This deck carries everything on a small indoor robot; measured from its middle, y to the rear, each diagonal takes a motor bracket on four M4 bolts in a 30 mm square, in line with the diagonal and centred 123 mm out, with 3 mm press-fit dowels at 108 and 138 mm, and a wheel that starts 164.9 mm out. M3 fixings come at (±16, -82.5) for a control panel, (±8, 45) and (±8, 119) for a battery strap, (47.7, 105) for a fuse, (±41, -39.5) and (±41, 29.5) for a controller, and (±40, -47.85), (-36.2, 37.85) and (37.5, 37.85) for an add-on computer, while a cable tie passes at (98.8, 6.6) and (113.9, 2.6). At worst two opposite wheels each push up with 69 N, 193 mm out; 500 are needed a year.

The plate has to hold many fixings in place and carry the load between two opposite wheels. I make it a flat laser-cut sheet of aluminium 5052, 2.66 mm thick and 250 mm square. Across the inner bracket bolts the section is narrowest at the fuse, whose hole lies on the same line: about 121 mm wide after the holes, so the stress averages 69 × 85 / 143 = 41 MPa, of 193. Steel of that thickness would weigh 1.25 kg instead of 0.43.

The corners are clipped by 36 mm. The cut edge then lies 151.3 mm out, 13.5 mm short of the wheel, and still supports the bracket.

M4 holes are 4.8 mm and M3 holes 3.6 mm, which leaves room for powder coat. The eight dowel holes are 2.98 mm for a press fit. A laser cut is too rough for that, so they are drilled and reamed, and plugged during coating.

CAD program (build123d, mm):

```python
"""Base plate."""

from build123d import *

SHEET_M3, SHEET_M4 = 3.6, 4.8  # ISO 273 coarse, for laser-cut holes that are powder coated
THICK_SHEET, PANEL_SHEET, THIN_SHEET = 2.66, 2.28, 1.52
WHEELS = {"front left": 225, "front right": 315, "rear right": 45, "rear left": 135}  # bearing of each axle
PLATE_SIDE, PLATE_CLIP, PLATE_CORNER_R = 250, 36, 1.5
PC104_HOLES = [(-40, -42.85), (40, -42.85), (-36.2, 42.85), (37.5, 42.85)]  # PC/104 pattern about the controller's middle, for posts to 1/4 inch
BRACKET_OUT = 151  # outer face of the upright
FOOT_PITCH, FOOT_MIDDLE = 30, 28  # square of four bolts, and its middle behind the upright's outer face
DOWEL_D = 3
DOWEL_GRIP = 0.02
PANEL_Y = -95
PANEL_BOLTS = [(-16, 12.5), (16, 12.5)]
PACK_Y = 82
STRAP_BOLTS = [(x, y) for y in (-37, 37) for x in (-8, 8)]
CONTROLLER_Y = -5
CONTROLLER_HOLES = [(x, y) for y in (-34.5, 34.5) for x in (-41, 41)]
PLUG_AT = (111, 22)
PLUG_TURN = -15
PLUG_TIE_Y, PLUG_TIE_HOLES = -18, 15.6  # a tie through two holes in the plate holds down the robot's half of the battery connector
FUSE_OUT, FUSE_ASIDE = 108, 31  # beside the rear right bracket, where the plus lead leaves the pack
FUSE_BOLT = 9.5
FUSE_LUG_T = 2


def turned(x, y, angle):
    return Vector(x, y).rotate(Axis.Z, angle)


def foot_bolts():
    """The sixteen bracket bolts on the plate."""
    middle, half = BRACKET_OUT - FOOT_MIDDLE, FOOT_PITCH / 2
    return [tuple(turned(middle + along, across, bearing))[:2] for bearing in WHEELS.values() for along in (-half, half) for across in (-half, half)]


def foot_dowels():
    """The eight bracket dowels on the plate."""
    return [tuple(turned(BRACKET_OUT - FOOT_MIDDLE + side * FOOT_PITCH / 2, 0, bearing))[:2] for bearing in WHEELS.values() for side in (-1, 1)]


def tie_holes():
    return [tuple(Vector(PLUG_AT) + turned(side * PLUG_TIE_HOLES / 2, PLUG_TIE_Y, PLUG_TURN))[:2] for side in (-1, 1)]


def small_bolts():
    """The M3 bolts of panel, strap and fuse holder on the plate, each with the thickness that it clamps there."""
    bolts = {(x, PANEL_Y + y): PANEL_SHEET for x, y in PANEL_BOLTS} | {(x, PACK_Y + y): THIN_SHEET for x, y in STRAP_BOLTS}
    return bolts | {tuple(turned(FUSE_OUT, FUSE_ASIDE + FUSE_BOLT, WHEELS["rear right"]))[:2]: FUSE_LUG_T}


def round_controller(holes):
    return [(x, CONTROLLER_Y + y) for x, y in holes]


with BuildPart() as plate:
    with BuildSketch() as outline:
        Rectangle(PLATE_SIDE, PLATE_SIDE)
        chamfer(outline.vertices(), PLATE_CLIP)
        fillet(outline.vertices(), PLATE_CORNER_R)
    extrude(amount=THICK_SHEET)
    with Locations(*foot_bolts()):
        Hole(SHEET_M4 / 2)
    with Locations(*small_bolts(), *tie_holes(), *round_controller(CONTROLLER_HOLES + PC104_HOLES)):
        Hole(SHEET_M3 / 2)
    with Locations(*foot_dowels()):
        Hole((DOWEL_D - DOWEL_GRIP) / 2)

result = plate.part
```
